- Holds a satellite receiver with compass high up under a quadcopter's plastic dome.
- Datum: the top of the avionics deck, at the craft's centre; u forward, v left.
- Two M3 standoffs at (0, ±43), with their tops at z = 25.
- Receiver: 38 x 38 x 9 mm, 22 g, on a 20 x 30 x 1 mm adhesive foam pad at the centre, long side across.
- Below: a flight controller on soft mounts, its top at z = 23.5.
- Above: the inside of the dome, at z = 41 in the middle.
- No magnetic material near the compass.
- Hard landing: 33 g, so 7 N from the receiver.
- Annual quantity: 1,200.

A compass rules out steel, and the space between controller and dome leaves only a thin plate. I rout it from 1.5 mm phenolic laminate. With pad and receiver on it, the stack tops out at z = 36.5, under the dome.

The plate is 32 mm wide where the receiver sits and tapers to 11 mm at its ends, 48.5 mm from the centre, with a 3.4 mm hole over each standoff. As a beam on two supports 86 mm apart it sees 7 × 86 / 4 = 150 N·mm in a hard landing, or 13 MPa over 12 mm³.

Stiffness is the closer question. I estimate 1.5 mm of sag at that instant, which is the whole gap to the controller below. The controller drops on its soft mounts at the same time, but contact has to be tested.

The part in CadQuery (millimetres):

```python
"""Bridge. Holds the satellite receiver under the dome. Here z = 0 is the plate's underside, 25 above the deck."""

import cadquery as cq

M3_CLEAR = 3.4
DECK_T = 1.5
RECEIVER = (38, 38, 9)
AERIAL_POSTS = ((0, -43), (0, 43))


def both_sides(left):
    """The corners of a left half, nose to tail, followed by their mirror image."""
    return [*left, *[(u, -v) for u, v in reversed(left)]]


half, end = RECEIVER[0] / 2 - 3, AERIAL_POSTS[1][1] + 5.5
bridge = (
    cq.Workplane("XY")
    .polyline(both_sides([(half, half + 3), (5.5, end), (-5.5, end), (-half, half + 3)]))
    .close()
    .pushPoints(AERIAL_POSTS)
    .circle(M3_CLEAR / 2)
    .extrude(DECK_T)
    .edges("|Z and (>Y or <Y)")
    .fillet(5)
    .edges("|Z and (>X or <X)")
    .fillet(10)
)

result = bridge
```
